- Soft cover for the fixed handle of a squeeze wrench; the palm presses on it with 200 N, often oily.
- Datum: mouth of a hard PP collar that is already on the handle's line, x = 0 at one edge of the steel. The collar is 12 mm long with a 1.2 mm wall, and its first 6 mm must stay visible.
- Steel shank: 9.1 mm thick and 17 mm wide. The edge at x = 0 runs straight to a rounded tip, which ends 110.5 mm from the datum. The other edge is straight for 87 mm, then curves in to about x = 11.6 at 106 mm.
- The cover must join the collar for good. The two go on the shank together, from the tip, and must not creep off.
- One per tool, 50,000 a year.

A soft grip that must never leave its collar is best moulded over it, so I use TPE, which bonds to PP. It has to be a PP-based vulcanised grade (TPV), because the common styrenic ones swell in oil and would loosen on the steel. Both are made on a core, away from the wrench, and then stretched on the steel.

The socket is 0.15 mm smaller than the shank on every side. That grips the steel by friction, and because the shank never widens toward its tip, the grip can still be pushed on.

The wall is 2.4 mm, and 1.2 mm where it covers the collar's rear half. Along the rounded long edges it thins to about 1.8 mm, and to 0.8 mm over the collar. It starts 6 mm behind the collar's mouth and closes over the shank's tip, about 107 mm in all, enough for a whole hand. The long edges are rounded by 4.2 mm so that a 200 N squeeze doesn't cut into the palm.

The part in FreeCAD (millimetres):

```python
"""Outer grip.

The collar's mouth is at y = -61, and the shank runs from there toward -Y.
The brief's x = 0 is at x = -29.5 here; z = 0 is the middle of the steel's thickness.
"""

import math

import FreeCAD as App
import Part
from FreeCAD import Vector

plate_t = 2.5
inner_t = 3.9
play = 0.1
gap = inner_t + 2 * play
face_z = gap / 2 + plate_t
outer_mouth = -61
outer_shank = [(-29.5, -58, 0), (-29.5, -174, 4), (-17.5, -168, 12), (-12.5, -154, 35), (-12.5, -58, 0)]
collar_l, lip_r, draft_angle = 6, 0.5, 1
sleeve_wall, sleeve_edge = 1.2, 2
sleeve_l = 12  # the hard sleeve runs on under the grip's mouth
grip_wall, grip_edge = 2.4, 4.2
grip_tight = 0.15


def rounded(corners):
    points = [Vector(x, y, 0) for x, y, _ in corners]
    bends = []
    for i, (point, (_, _, radius)) in enumerate(zip(points, corners)):
        if not radius:
            bends.append((point, None, point))
            continue
        back = (points[i - 1] - point).normalize()
        ahead = (points[(i + 1) % len(points)] - point).normalize()
        inward = (back + ahead).normalize()
        half = back.getAngle(ahead) / 2
        reach = radius / math.tan(half)
        middle = point + inward * (radius / math.sin(half) - radius)
        bends.append((point + back * reach, middle, point + ahead * reach))

    edges = []
    for i, (start, middle, end) in enumerate(bends):
        edges.append(Part.LineSegment(bends[i - 1][2], start).toShape())
        if middle is not None:
            edges.append(Part.Arc(start, middle, end).toShape())
    return Part.Wire(edges)


def layer(contour, thickness, wall, edge, mouth):
    """A shank grown by a wall all round, with rounded edges, cut square at its mouth."""
    height = thickness / 2 + wall
    outline = rounded(contour)
    base = outline.makeOffset2D(wall)
    top = outline.makeOffset2D(wall - height * math.tan(math.radians(draft_angle)))
    top.translate(Vector(0, 0, height))
    half = Part.makeLoft([base, top], True, True)
    body = half.fuse(half.mirror(Vector(0, 0, 0), Vector(0, 0, 1)))

    beyond = Part.makeBox(100, 100, 100, Vector(-50, mouth, -50))
    body = body.cut(beyond)

    rims = [
        e
        for e in body.Edges
        if abs(abs(e.CenterOfMass.z) - height) < 1e-3 and e.CenterOfMass.y < mouth - 1
    ]
    body = body.makeFillet(edge, rims)
    lip = [e for e in body.Edges if abs(e.CenterOfMass.y - mouth) < 1e-3]
    return body.makeFillet(lip_r, lip)


def socket(shank, thickness, tight):
    depth = thickness / 2 - tight
    face = Part.Face(rounded(shank).makeOffset2D(-tight))
    face.translate(Vector(0, 0, -depth))
    return face.extrude(Vector(0, 0, 2 * depth))


def collar(shank, thickness, mouth):
    span = Part.makeBox(100, 2 * sleeve_l, 100, Vector(-50, mouth - sleeve_l, -50))
    return layer(shank, thickness, sleeve_wall, sleeve_edge, mouth).common(span)


shank = outer_shank
thickness = 2 * face_z
mouth = outer_mouth

result = (
    layer(shank, thickness, grip_wall, grip_edge, mouth - collar_l)
    .cut(socket(shank, thickness, grip_tight))
    .cut(collar(shank, thickness, mouth))
    .removeSplitter()
)
Part.show(result)
```
